A motor shaft of 14 mm with a 5 mm key carries this hub, takes its thrust and drives a gear reducer through it, at up to 5,600 rpm and 2 N m, starting and reversing all day. Forward from the plane where a coupling slider rests on the hub, the stack is slider 3 mm, cam 7.2 mm and washer 0.91 mm, all held by a DIN 471 circlip for a 26 mm shaft with about 0.15 mm of end play; slider and cam have 26.6 mm bores and must be free to shift 0.3 mm sideways. Two opposite lugs on the slider reach 2.5 mm back from that plane, 5.97 mm wide and between 15.5 and 18 mm from the axis, and must be driven with no more than 0.03 mm of play, for which each slider is picked to suit its hub; 3,000 hubs are made a year.

The loads are small. Each lug takes 2 / (2 × 0.01675) = 60 N on about 6 mm², or 10 MPa, so C45 does without hardening. The hub is turned from bar, its notches milled and its keyway broached.

A 26 mm barrel suits the circlip and leaves 0.3 mm all round inside the 26.6 mm bores. Behind it, a 36 mm flange, 3.5 mm thick, supports the slider.

Two notches, 6 mm wide, cut right through the flange and open outward, so the lugs can slide along them. At 6.00 mm they leave just the 0.03 mm of play allowed, so a hub with wider notches needs a slider with wider lugs. They start 13.1 mm from the axis, which leaves 3.8 mm of steel over the keyway even though both lie on the same side.

The circlip groove is 24.9 mm in diameter and 1.3 mm wide. It begins 11.16 mm ahead of the flange, 0.05 mm beyond the 11.11 mm stack. The clip is only 1.2 mm thick and can move 0.1 mm forward in the groove, which brings the end play to 0.15 mm. A groove that began the full 0.15 mm beyond the stack would leave 0.25 mm, 0.1 mm too much. The keyway runs the full 19 mm, so a broach can pass through.

CAD program (build123d, mm):

```python
"""Input hub. Its rear face lies at z = 0, and the slider rests on the flange at z = 3.5.

The constants that end in _Z are heights from the reducer's rear face, 20 mm behind the hub's.
"""

from build123d import *

EDGE = 0.3  # edge break
BALL_Z = 30.5
INNER_RACE_W = 6.4
HUB_D = 26
HUB_L, HUB_Z = 19, 20
HUB_BORE, KEY_W, KEY_ACROSS = 14, 5, 16.3  # H7 bore and DIN 6885 keyway, JS9, for a 14 mm motor shaft
FLANGE_D, FLANGE_T = 36, 3.5
SLOT_W, SLOT_R = 6, 1.7
NOTCH_FROM = 13.1
WEB_T = 3
SLIDER_Z = HUB_Z + FLANGE_T + WEB_T / 2
CAM_Z = SLIDER_Z + WEB_T / 2
CAM_W = BALL_Z + INNER_RACE_W / 2 - CAM_Z
WASHER_T = 0.91
WASHER_Z = CAM_Z + CAM_W
CLIP_GROOVE_D = 24.9
CLIP_GROOVE_W = 1.3
CLIP_T = 1.2
END_PLAY = 0.15  # with the clip against the front wall of its groove
CLIP_Z = WASHER_Z + WASHER_T + END_PLAY - (CLIP_GROOVE_W - CLIP_T)


def section(*corners):
    """A ring's half section from (radius, height) corners; a third number chamfers that corner, a negative one rounds it."""
    with BuildSketch(Plane.XZ) as half:
        Polygon(*[corner[:2] for corner in corners], align=None)
        for radius, height, size in (corner for corner in corners if len(corner) == 3):
            (chamfer if size > 0 else fillet)(half.vertices().sort_by_distance((radius, height))[0], abs(size))
    return half.sketch


bore, barrel, floor = HUB_BORE / 2, HUB_D / 2, CLIP_GROOVE_D / 2
groove = CLIP_Z - HUB_Z
with BuildPart() as hub:
    revolve(section((bore, 0, EDGE), (FLANGE_D / 2, 0, EDGE), (FLANGE_D / 2, FLANGE_T, EDGE), (barrel, FLANGE_T), (barrel, groove), (floor, groove),
                    (floor, groove + CLIP_GROOVE_W), (barrel, groove + CLIP_GROOVE_W), (barrel, HUB_L, EDGE), (bore, HUB_L, EDGE)), Axis.Z)
    with BuildSketch():  # notches for the slider's lugs
        with PolarLocations(NOTCH_FROM, 2):
            RectangleRounded(FLANGE_D / 2, SLOT_W, SLOT_R, align=(Align.MIN, Align.CENTER))
    extrude(amount=FLANGE_T, mode=Mode.SUBTRACT)
    Box(KEY_ACROSS - bore, KEY_W, HUB_L, align=(Align.MIN, Align.CENTER, Align.MIN), mode=Mode.SUBTRACT)

result = hub.part
```
